Floor of a benchtop spin coater, 200 a year: 320 by 420 mm, on four feet with M6 studs at ±130/±170 (x/y in mm from its centre, y rearward), under 15 kg of machine, a 150 N hand and solvent splashes. Screws from below hold the spindle's posts (M5, ±42/9.5, ±42/93.5), housing (M4, −110/−196, 0/−196, 110/−196, −110/196, −30/196, 75/196, ±145/−22, −145/55), liquid trap (M4, 11/196.5, 37/196.5; earthed only through its seat, x −13 to 47 from y 189.5 rearward), valve (M4, −115/100, −115/124) and supply (M3, 63.5/21.5, 140.5/21.5, 63.5/138.5, 140.5/138.5); screws from above hold the control board (M3, x −130, −55, 20 at y −140 and −50), resistor (M3, −89.2/−14.9, −70.9/4.9) and earth lugs (M4, 80/−70, 20/−15). The vacuum block, 68 across at 0/51.5, must come out downward with its hose bared to 0/135, behind a cover on M4 screws at ±31.8/19.7, ±31.8/83.3 and 0/142.5; the valve's vent, 14 across flats, points down at −129/112.

Everything that stands on it bolts to one level, so a flat plate will do: 6061, 6 mm thick, cut out and drilled on a router. Taken as a beam over the 340 mm between the feet, with 244 mm of width left beside the opening, it sees 297 × 340 / 4 / (244 × 6² / 6) = 17 MPa, which is low for this alloy. Six millimetres also gives the M6 studs six turns of thread. In steel the plate would weigh 6 kg instead of 2.1, out of 15.

The opening is a keyhole. Its 72 mm circle leaves 2 mm round the vacuum block, and its 40 mm wide tail lets the fitting through and a finger reach the hose. A 22 mm hole takes a socket over the vent.

Screws from below pass clearance holes, except the cover's; these, the feet and the screws from above find threads. The plate is powder coated, but threads, earth points and the trap's seat stay bare, because paint insulates. The upper edge is rounded to 3 mm.

The model, in build123d:

```python
"""Base."""

import math
from build123d import *

UP = (Align.CENTER, Align.CENTER, Align.MIN)
FINE = 16  # M16 x 1
CLEAR = {2.5: 2.9, 3: 3.4, 4: 4.5, 5: 5.5, FINE: 16.4}


def grid(x, y, dx, dy):
    """Four places, dx and dy to each side of x, y."""
    return [(x + i * dx, y + j * dy) for i in (-1, 1) for j in (-1, 1)]


def circle_of(d, start=0, count=4):
    """Places evenly spaced on a circle."""
    return [(d / 2 * math.cos(a), d / 2 * math.sin(a)) for a in (math.radians(start + 360 * k / count) for k in range(count))]


WIDTH, DEPTH = 320, 420
BASE_T, BASE_EDGE_R, BASE_CORNER_R = 6, 3, 1
FOOT_H = 25
FEET = grid(0, 0, 130, 170)
FOOT_RISE = 5  # stud left under the base, for levelling and its lock nut
HATCH_D = 72  # the vacuum block comes out through the base with its seal and fitting
HATCH_SLOT_W, HATCH_SLOT_Y = 40, 64  # bares 45 of the block's hose, with room for a finger on each side
HATCH_SCREWS = [*circle_of(90, 45), (0, HATCH_SLOT_Y + 27)]
BASE_Z = FOOT_H + FOOT_RISE
BASE_TOP = BASE_Z + BASE_T
SLOPE_RUN = 103
SHEET_T = 1.5
CHEEK_T = 3  # as thick as its edge radius
HOOD_W = WIDTH - 2 * CHEEK_T
STEP_Y = -DEPTH / 2 + SLOPE_RUN
SPIN_Y = (STEP_Y + DEPTH / 2) / 2  # the middle of the deck
HOUSING_SCREWS = [(x, side * (DEPTH / 2 - 14)) for side, row in ((-1, (-110, 0, 110)), (1, (-110, -30, 75))) for x in row]  # the rear ones leave room for the trap
SIDE_LUG_HOLE = 12
SIDE_LUGS_AT = [(1, -22), (-1, -22), (-1, 55)]  # side and y: near the spindle, where the base would otherwise ring
POST_L = 114
POSTS = grid(0, 0, 42, 42)
MOTOR_L = 59
MOTOR_Z = BASE_TOP + POST_L - MOTOR_L
TRAP_W = 60
TRAP_STEP = 8
TRAP_GAP = 1.5
TRAP_PORTS_AT = {"inlet": (-17, 17), "outlet": (0, 29), "switch": (20, 29)}  # the inlet lies 5 below the vacuum block's port
TRAP_AT = (-TRAP_PORTS_AT["inlet"][0], (DEPTH + TRAP_W) / 2 + TRAP_GAP)  # its inlet faces the spindle
TRAP_SCREWS = [(-6, -45), (20, -45)]
VALVE_AT = (-124, 112)
SEAT_Y = 5
BREATHER_HOLE = 22
VALVE_SCREWS = [(-12, -9), (12, -9)]
SUPPLY_AT = (102, 80)
SUPPLY_HOLES = grid(0, 0, 58.5, 38.5)
BOARD_AT = (-55, -95)
BOARD_STANDOFF_L = 10
BOARD_HOLES = [(x, y) for x in (-75, 0, 75) for y in (-45, 45)]
RESISTOR_AT = (-80, -5)
RESISTOR_HOLES = [(-9.15, -9.9), (9.15, 9.9)]
BASE_EARTHS_AT = [(80, -70), (20, -15)]  # for the supply lead and for the spindle


def hatch_outline(d, width):
    """A keyhole: round under the spindle, with a tail along the vacuum block's hose."""
    with BuildSketch() as keyhole:
        Circle(d / 2)
        with Locations((0, HATCH_SLOT_Y / 2)):
            SlotCenterToCenter(HATCH_SLOT_Y, width, rotation=90)
    return keyhole.sketch


FLIP = Rot(180, 0, 0)
HOUSING = Pos(0, 0, BASE_TOP)
SIDE_LUGS = [HOUSING * Location((side * HOOD_W / 2, y), side * 90) for side, y in SIDE_LUGS_AT]
TRAP = Pos(*TRAP_AT, BASE_TOP - TRAP_STEP)
HATCH = Pos(0, SPIN_Y, BASE_Z - SHEET_T)
MOTOR = Pos(0, SPIN_Y, MOTOR_Z)
VALVE = Location((*VALVE_AT, BASE_TOP), (0, 0, 90))
VALVE_VENT = Pos(0, SEAT_Y) * FLIP
BREATHER = VALVE * VALVE_VENT
SUPPLY = Location((*SUPPLY_AT, BASE_TOP), (0, 0, -90))
BOARD = Pos(*BOARD_AT, BASE_TOP + BOARD_STANDOFF_L)
RESISTOR = Pos(*RESISTOR_AT, BASE_TOP)


def point(place, x=0, y=0, z=0):
    """A point of a module, in the machine's frame."""
    return [round(v, 3) for v in (place * Pos(x, y, z)).position]


def on_base(place, holes):
    return [tuple(point(place, x, y)[:2]) for x, y in holes]


SIDE_SCREWS = [at for place in SIDE_LUGS for at in on_base(place, [(0, SIDE_LUG_HOLE)])]
BASE_TAPPED = {3: on_base(BOARD, BOARD_HOLES) + on_base(RESISTOR, RESISTOR_HOLES), 4: BASE_EARTHS_AT + on_base(HATCH, HATCH_SCREWS), 6: FEET}
BASE_CLEAR = {3: on_base(SUPPLY, SUPPLY_HOLES), 4: HOUSING_SCREWS + SIDE_SCREWS + on_base(VALVE, VALVE_SCREWS) + on_base(TRAP, TRAP_SCREWS), 5: on_base(MOTOR, POSTS)}
BREATHER_AT = tuple(point(BREATHER)[:2])

hatch = Pos(0, SPIN_Y) * hatch_outline(HATCH_D, HATCH_SLOT_W)
with BuildPart() as base:
    Box(WIDTH, DEPTH, BASE_T, align=UP)
    fillet(base.edges().group_by(Axis.Z)[-1], BASE_EDGE_R)
    with BuildSketch():
        RectangleRounded(WIDTH, DEPTH, BASE_CORNER_R)
    extrude(amount=BASE_T, mode=Mode.INTERSECT)
    for d, places in BASE_TAPPED.items():
        with Locations(*places):
            Hole(d / 2)
    for d, places in BASE_CLEAR.items():
        with Locations(*places):
            Hole(CLEAR[d] / 2)
    with Locations(BREATHER_AT):
        Hole(BREATHER_HOLE / 2)
    extrude(hatch, amount=BASE_T, mode=Mode.SUBTRACT)

result = base.part
```
